Two taper roller bearings, back to back, carry a gearbox's output shaft. This spacer between their inner rings sets their preload.

The journal is 85.015 mm across. The inner rings' facing ends are flat from 86 to 93.4 mm. A fixed housing rib with a 112 mm bore surrounds the gap. With the rings loose and the bearings free of play, the gap is nominally 10 mm, but it differs from one gearbox to the next and is gauged each time.

A central screw then clamps the stack with 80 kN. Press fits and clamping take up nominally 0.13 mm of end play: 4 times the inner rings' grip on the journal (0.015 mm), 1.2 times the grip of a spline pressed into the shaft (0.04 mm), and 0.022 mm for the screw. Both grips are measured for each gearbox. We want 0.05 mm of preload left at the end. A thicker spacer gives more end play. It runs in clean oil; 1,500 a year.

Thickness is the working size here: gauged gap plus the take-up worked out from the measured grips, less 0.05 mm of preload. For a 10 mm gap and the nominal 0.13 mm of take-up that makes 10.08 mm. The take-up can't be a fixed figure: k6 alone lets the journal vary by 0.022 mm, which shifts the end play by 0.088 mm, more than the whole preload. A fixed size can't follow the bearings' spread, so both faces are ground for each gearbox, which also keeps them parallel.

The ring is turned from C45 tube. The outside is 94 mm, which covers the inner rings' end faces and stays 9 mm clear of the rib. The 85.2 mm bore slides over the journal. Inside the edge breaks about 1,016 mm² bears, so 80 kN gives 79 MPa, which needs no hardening. The edges are chamfered 0.3 mm outside and 0.5 mm inside, so that no burr holds the faces apart.

The part in build123d (millimetres):

```python
"""Preload shim."""

from build123d import *

BREAK = 0.5
BEARING_GRIP = 0.015  # on a journal, k6
RIB_W = 10
SHAFT_SPLINE_GRIP = 0.04
SHIM_D, SHIM_BORE, PRELOAD = 94, 85.2, 0.05  # the main bearings' preload once all is pressed and tight
CONE_SWELL, SPLINE_SWELL, TIE_SET = 4, 1.2, 0.022  # end play that the cones' fit and the spline's take up, for each mm of grip, and that the tie screw takes up
TAKE_UP = CONE_SWELL * BEARING_GRIP + SPLINE_SWELL * SHAFT_SPLINE_GRIP + TIE_SET
SHIM_L = RIB_W + TAKE_UP - PRELOAD  # ground for each gearbox, from the gap between its loose cones and its measured grips
SHIM_OUTSIDE = [(SHIM_D, 0, 0.3), (SHIM_D, SHIM_L, 0.3)]
SHIM_INSIDE = [(SHIM_BORE, 0, BREAK), (SHIM_BORE, SHIM_L, BREAK)]


def half_section(outside, inside, grooves=()):
    """The sketch of a turned piece, with its chamfers, radii and grooves."""
    corners = [*outside, *reversed(inside)]
    with BuildSketch(Plane.XZ) as section:
        Polygon(*[(d / 2, z) for d, z, *_ in corners], align=None)
        for d, z, edge in (c for c in corners if len(c) == 3):
            corner = section.vertices().sort_by_distance((d / 2, z, 0))[0]
            chamfer(corner, edge) if edge > 0 else fillet(corner, -edge)
        for floor, z, width, *rounded in grooves:
            inner = min(abs(c[0] - floor) for c in inside) < min(abs(c[0] - floor) for c in outside)
            with Locations((floor / 2, z)):
                (RectangleRounded if rounded else Rectangle)(2, width, *rounded, align=(Align.MAX if inner else Align.MIN, Align.MIN), mode=Mode.SUBTRACT)
    return section.sketch


with BuildPart() as shim:
    revolve(half_section(SHIM_OUTSIDE, SHIM_INSIDE), axis=Axis.Z)

result = shim.part
```
